Behind the front and rear panels of a patrol robot sits an LED text display. It needs a window that hides the dots when dark and continues the body's surface.

- The panel's opening is 266 × 82 mm with 5 mm corners, measured and cut straight from the front, and centred 857 mm above the floor.
- The body there is round about an upright axis, with a radius of 227 mm at that height. Its upright profile is an arc of 1,470 mm radius, widest at 665 mm above the floor, so the surface leans in by 7.5° at the window.
- The panel is 3 mm thick. Behind it a ledge reaches 5 mm into the opening all round, 3.1 mm below the surface, for bonding.
- The LED field is 256 × 64 mm and curved. Its face lies 4.5 mm below the body's surface.
- The panel's opening varies a little, so an even gap should show.
- It must stand wiping and a person's touch. 100 a year.

The window has to scatter light yet keep letters sharp. Opal acrylic does the first, and a thickness of 3 mm leaves only 1.5 mm to the LEDs, which keeps each dot small. The same 3 mm brings its face level with the panel, with 0.1 mm of adhesive on the ledge.

The surface curves both ways. Over the window's height the 1,470 mm arc bulges by 81²/(8 × 1,470) = 0.56 mm, enough for a simple cylinder to stand proud or sink at its edges. So the sheet is heated and formed over a tool that lies 3 mm inside the body's own curve, then sawn to size, straight from the front like the opening.

The outline is 264.8 × 80.8 mm with 4.4 mm corners, which are routed. This leaves a gap of 0.6 mm along every side of the panel's opening, and 4.4 mm of the ledge for the bond on every side. At the corners the same 5 mm radius as the opening's would widen the gap to 0.6 × √2 = 0.85 mm. A radius of 5 − 0.6 = 4.4 mm has the same centre as the opening's, so the gap stays 0.6 mm all round. There are no holes or screws to cast a shadow.

The model, in build123d:

```python
"""Display window."""

from functools import cache
from math import asin, cos, degrees, sin, sqrt
from build123d import *

WALL = 3
BELLY_R, BELLY_Z, UPPER_ARC, LOWER_ARC = 240, 665, 1470, 455
NECK_Z = 284
WAIST_Z = 517
SHOULDER_Z = 1116
DISPLAY_Z, DISPLAY_W, DISPLAY_H, DISPLAY_CORNER, INLAY_GAP = 857, 266, 82, 5, 0.6
X = Vector(1, 0, 0)


def skin_at(z, wall=0):
    """Radius of the body at a height, and the angle by which it leans in there."""
    lean = asin((z - BELLY_Z) / (UPPER_ARC - wall))
    return BELLY_R - UPPER_ARC + (UPPER_ARC - wall) * cos(lean), degrees(lean)


@cache
def spindle_skin(wall=0):
    """The body's spindle; with a wall, the room inside it."""
    lean = asin((WAIST_Z - BELLY_Z) / UPPER_ARC)
    knee = (BELLY_R - UPPER_ARC + (UPPER_ARC - wall) * cos(lean), BELLY_Z + (UPPER_ARC - wall) * sin(lean))
    hub = (knee[0] - (LOWER_ARC - wall) * cos(lean), knee[1] - (LOWER_ARC - wall) * sin(lean))
    low, high = NECK_Z - 20, SHOULDER_Z + 40
    foot, top = (hub[0] + sqrt((LOWER_ARC - wall) ** 2 - (hub[1] - low) ** 2), low), (skin_at(high, wall)[0], high)
    with BuildPart() as skin:
        with BuildSketch(Plane.XZ.rotated((0, 0, 180))):
            with BuildLine():
                RadiusArc(top, knee, UPPER_ARC - wall)
                RadiusArc(knee, foot, LOWER_ARC - wall)
                Polyline(foot, (0, low), (0, high), top)
            make_face()
        revolve(axis=Axis.Z)
    return skin.part


def field(width, height, z, corner):
    with BuildSketch() as outline:
        with Locations((0, z)):
            RectangleRounded(width, height, corner)
    return outline.sketch


def window_outline():
    """The panel's opening less an even gap, round the corners too."""
    return field(DISPLAY_W - 2 * INLAY_GAP, DISPLAY_H - 2 * INLAY_GAP, DISPLAY_Z, DISPLAY_CORNER - INLAY_GAP)


outline = window_outline()
outer = 0
inner = WALL

with BuildPart() as layer:
    extrude(Plane.YZ.offset(100) * outline, amount=BELLY_R, dir=X)
    add(spindle_skin(outer), mode=Mode.INTERSECT)
    add(spindle_skin(inner), mode=Mode.SUBTRACT)

result = layer.part
```
